Each of the 500 grippers built in a year needs a plate that identifies it on a robot, in dry air with metal chips. It lies on a flat aluminium face 31 mm high. Two blind holes for No. 2 drive screws, 2.2 mm across and 5.5 mm deep, stand 32 mm apart at mid-height; the screws are 4.8 mm long under a 4.1 mm head, and the plate carries no load.

Only the screw spacing and the height of the face bind this plate. I make it 38 × 19 mm: that leaves 3 mm from each hole's centre to the end, so the 4.1 mm heads lie wholly on the plate, and 6 mm of bare face above and below.

Sheet 5052-H32, 0.5 mm thick, leaves 4.3 mm of each screw in the housing. A laser cuts outline and holes together, so no die is needed; tumbling takes off the burrs, and clear anodising protects the surface. A blank plate would identify nothing, so after anodising a short-pulse fibre laser marks the gripper's number, 8641, in black on its outer face in figures 5 mm high, midway between the screws, where the heads leave 27.9 mm free.

The holes are 2.9 mm, which lets the ribbed shanks pass freely and bite only in the housing. Corners of 3 mm radius leave no sharp points for a fitter's hand.

The part in CadQuery (millimetres):

```python
"""Nameplate."""

import cadquery as cq

PLATE_L, PLATE_W, PLATE_R, PLATE_SPAN = 38, 19, 3, 32
PLATE_T, PLATE_HOLE = 0.5, 2.9

plate = (
    cq.Workplane("XY")
    .box(PLATE_L, PLATE_W, PLATE_T, centered=(True, True, False))
    .edges("|Z")
    .fillet(PLATE_R)
    .cut(
        cq.Workplane("XY")
        .rarray(PLATE_SPAN, 1, 2, 1)
        .circle(PLATE_HOLE / 2)
        .extrude(PLATE_T)
    )
)  # after anodising, the upper face is laser-marked 8641, in figures 5 mm high at its middle

result = plate
```
